Two discs orbit in opposite phase inside a ring of fixed pins and carry a robot joint's torque. Dimensions are from the disc's centre, but those of pins, posts and shaft are from the ring's axis, which that centre orbits.

- Pins: 40 of 10 mm, on a 229 mm circle. The disc must creep on by one pin an orbit.
- Orbit: 2.2 mm, driven by three cranks at 63 mm radius, 120° apart. Each carries 9 mm rollers on a 42 mm eccentric.
- Space along the axis: 20 mm a disc.
- Posts pass through midway between cranks, at radius 45 to 89, half width 13.5 growing to 28.5, and up to 1.1 mm larger all round from draft.
- A 48 mm shaft turns in the middle.
- Torque: 3,920 N m each at a start; 36 kN on the worst crank with even sharing.
- Play at the lobes may cost about a third of an arcmin.
- One design should serve both places. 6,000 a year.

To creep by one pin an orbit, the disc has 39 lobes for 40 pins. They stand a quarter pitch off the crank bores, so the same disc turned over runs half a pitch on and serves the second place.

Lobes and bores carry rolling contact, which calls for a hard case: 16MnCr5, forged with its openings, milled and carburised. Faces and bores are then ground, and last the flanks, with the two discs of a unit clamped together so they share the load. Flanks are cut 0.004 mm slack. Tips are eased by 0.06 mm to keep load off them, as a pin there has hardly any lever on the disc, and valleys by 0.5 mm, so they need no grinding.

Bores are 42 + 18 = 60 mm. The 54 mm centre hole clears the shaft by 0.8 mm at full orbit. Windows clear the posts by about 1.6 mm and leave a rim of nearly 13 mm under the lobes. Thickness is 19.8 mm. Six 6.6 mm holes hold the disc while it is cut.

The model, in build123d:

```python
"""Cycloid disc."""

from math import cos, hypot, pi, radians, sin
from build123d import *

EDGE, FINE_EDGE = 0.5, 0.3
CRANKS = 3
MODULE = 1.75
GEAR_TEETH = 57
PINION_TEETH = 15
CRANK_R = MODULE * (GEAR_TEETH + PINION_TEETH) / 2
PINS = 40
LOBES = PINS - 1
PIN_CIRCLE_D = 229
PIN_D = 10
PIN_FIT = 0.006  # the middle grade: pins are sorted in steps of 0.002, from 9.976 to 10.012, to set the play of the mesh
THROW = 2.2
LOBE_RELIEF = 0.006  # off the radius of the generating circle: 0.004 at the flank
FLANK_START = 0.07  # of a pitch from the middle of a valley
TIP_RELIEF, TIP_START = 0.06, 0.3  # eases the tips clear of the pins, from that share of a pitch on
VALLEY_RELIEF = 0.5  # the valleys clear the pins and the wheel, and stay unground
RING_Z0, RING_Z1 = 32, 72
LANDS = (60, 180, 300)
DISC_PLAY = 0.1
DISC_T = (RING_Z1 - RING_Z0) / 2 - 2 * DISC_PLAY
DISC_HOLE_D = 54
FIXTURE_HOLE_D, FIXTURE_R, FIXTURE_SPREAD = 6.6, 96, 20  # hold the disc while bores and lobes are cut
WINDOW = (40, 94, 16.5, 43, 13)  # inner and outer radius, half widths of the wedge at those distances, corner radius; the rim that it leaves bridges the load of the pins
LOBE_PHASE = 90 / LOBES  # a quarter of a lobe: turned over, the same disc runs half a lobe on
ECCENTRIC_D = 42
ROLLER_D = 9
DISC_BORE_D = ECCENTRIC_D + 2 * ROLLER_D


def polar(r, angle):
    return r * cos(radians(angle)), r * sin(radians(angle))


def turned(x, y, angle):
    c, s = polar(1, angle)
    return x * c - y * s, x * s + y * c


CRANK_AT = [polar(CRANK_R, k * 360 / CRANKS) for k in range(CRANKS)]
FIXTURE_AT = [polar(FIXTURE_R, k * 360 / CRANKS + side * FIXTURE_SPREAD) for k in range(CRANKS) for side in (-1, 1)]


def lobe_point(t, stock=0.0):
    """A point of the cycloid, t lobes on from the first valley, or one that lies stock outside it."""
    r, a = PIN_CIRCLE_D / 2 - LOBE_RELIEF, 2 * pi * t / LOBES
    x, y = r * cos(a) - THROW * cos(PINS * a), r * sin(a) - THROW * sin(PINS * a)
    nx, ny = r * cos(a) - THROW * PINS * cos(PINS * a), r * sin(a) - THROW * PINS * sin(PINS * a)
    eased = TIP_RELIEF * sin(pi / 2 * max(abs(t - round(t)) - TIP_START, 0) / (0.5 - TIP_START)) ** 2
    inward = (PIN_D / 2 - PIN_FIT + eased - stock) / hypot(nx, ny)  # a pin under load lies against the wall of its groove
    return turned(x - inward * nx, y - inward * ny, LOBE_PHASE)


def sector(inner, outer, narrow, wide, corner):
    """The section of a carrier post, or of its window in a disc, on +X."""
    with BuildSketch(mode=Mode.PRIVATE) as outline:
        Polygon((inner, -narrow), (outer, -wide), (outer + 1, 0), (outer, wide), (inner, narrow), align=None)
        Circle(outer, mode=Mode.INTERSECT)
        fillet([v for v in outline.vertices() if abs(v.Y) > 1], corner)
    return outline.sketch


shares = [u - 0.5 * sin(2 * pi * u) / (2 * pi) for u in (k / 24 for k in range(25))]  # closer together toward the valleys
steps = [FLANK_START + (1 - 2 * FLANK_START) * share for share in shares]
with BuildPart() as disc:
    with BuildSketch():
        with BuildLine():
            for lobe in range(LOBES):
                ThreePointArc(lobe_point(lobe - FLANK_START), lobe_point(lobe, -VALLEY_RELIEF), lobe_point(lobe + FLANK_START))
                Spline(*[lobe_point(lobe + t) for t in steps])
        make_face()
        Circle(DISC_HOLE_D / 2, mode=Mode.SUBTRACT)
        with Locations(*CRANK_AT):
            Circle(DISC_BORE_D / 2, mode=Mode.SUBTRACT)
        with Locations(*FIXTURE_AT):
            Circle(FIXTURE_HOLE_D / 2, mode=Mode.SUBTRACT)
        add([Rot(Z=land) * sector(*WINDOW) for land in LANDS], mode=Mode.SUBTRACT)
    extrude(amount=DISC_T / 2, both=True)
    chamfer([e for face in disc.faces().filter_by(Plane.XY) for e in face.outer_wire().edges()], FINE_EDGE)
    mouths = [Vector(x, y, side * DISC_T / 2) for x, y in CRANK_AT for side in (-1, 1)]
    chamfer([e for e in disc.edges().filter_by(GeomType.CIRCLE) if any((e.arc_center - m).length < 0.01 for m in mouths)], EDGE)

result = disc.part
```
